The rotating half of a helicopter's swashplate tilts 10 degrees any way on a 7 mm ball that slides on the 4 mm main shaft, and spins at up to 5,300 rpm. Please design its ring. Origin: the ball's centre, z up, mm.

Two bronze cups, 9.045 in diameter and 2 thick, meet at z 0 and form the ball's socket. They are pressed in from below. A 12 x 18 x 4 bearing, bonded on, has its upper face at z -3.5 and carries the part that does not turn. Four link balls are centred at radius 10, z 0, every 90 degrees. Their studs have a shoulder 2.5 inward of the ball's centre, then 2.9 of M1.6 thread. The fixed ring round it leaves radius 13 free above z -1.6. A link carries up to about 4 N in flight. A stalled servo can push with 20 N. 5,000 a year.

What matters is that the ball's socket and the bearing share one axis, so both seats are turned in one chucking. The lugs are milled afterwards. I use 7075-T6 because the M1.6 threads are short and the walls thin.

The bore is 9 mm, which gives the cups 0.045 mm of press. It ends in a lip of 7.4 mm diameter at z 2, against which the upper cup stops. Outside, the ring is 12.8 mm across down to z -3.5, where it forms the shoulder for the bearing. Below that the seat is 11.98 mm, with room for the bonding compound, and leaves a wall of 1.5 mm.

Four lugs, 3.6 mm wide, reach out to radius 7.5, where the studs' shoulders sit. That gives 3 mm of thread down to the bore, so a 2.9 mm stud just stops short of the cups. At 10 degrees of tilt the shaft still clears the bore's lower end by about 1 mm.

The model, in CadQuery:

```python
"""Swash inner ring."""

import math
import cadquery as cq

INNER_BALL_R = 10
BOND_PLAY = 0.02
SWASH_BEARING = (12, 18, 4)  # 6701ZZ
STUD_REACH = 2.5
SWASH_CUP_D = 9
SWASH_CUP_W = 2
INNER_D, INNER_TOP, INNER_UNDER, INNER_LIP, INNER_LUG = 12.8, 2.7, -2.4, 7.4, 3.6
SWASH_SEAT_TOP = -3.5


def turn(corners):
    """Revolves a profile of (r, z) about Z."""
    return cq.Workplane("XZ").polyline(corners).close().revolve(360, (0, 0), (0, 1))


def inside_corner(edge):
    """Whether an upright edge is one at which the outline turns inward."""
    at = edge.Center()
    return math.hypot(at.x, at.y) < INNER_D / 2 + 0.01


INNER_FACE = INNER_BALL_R - STUD_REACH
SWASH_SEAT_BOTTOM = SWASH_SEAT_TOP - SWASH_BEARING[2]

seat, bore = (SWASH_BEARING[0] - BOND_PLAY) / 2, SWASH_CUP_D / 2
height = INNER_TOP - INNER_UNDER
plan = cq.Workplane("XY", origin=(0, 0, INNER_UNDER))
ring = (
    plan.circle(INNER_D / 2).extrude(height)
    .union(plan.rect(2 * INNER_FACE, INNER_LUG).extrude(height))
    .union(plan.rect(INNER_LUG, 2 * INNER_FACE).extrude(height))
    .edges("|Z").filter(inside_corner).fillet(1.05)
)
ring = ring.union(turn([
    (0, INNER_UNDER), (INNER_D / 2, INNER_UNDER), (INNER_D / 2, SWASH_SEAT_TOP), (seat, SWASH_SEAT_TOP),
    (seat, SWASH_SEAT_BOTTOM + 0.3), (seat - 0.3, SWASH_SEAT_BOTTOM), (0, SWASH_SEAT_BOTTOM)]))
ring = ring.cut(turn([
    (0, SWASH_SEAT_BOTTOM), (bore + 0.5, SWASH_SEAT_BOTTOM), (bore, SWASH_SEAT_BOTTOM + 0.5), (bore, SWASH_CUP_W),
    (INNER_LIP / 2, SWASH_CUP_W), (INNER_LIP / 2, INNER_TOP), (0, INNER_TOP)]))

thread = cq.Workplane("YZ", origin=(INNER_FACE, 0, 0)).circle(1.6 / 2).extrude(-(INNER_FACE - bore + 0.5))
for a in range(0, 360, 90):
    ring = ring.cut(thread.rotate((0, 0, 0), (0, 0, 1), a))

result = ring
```
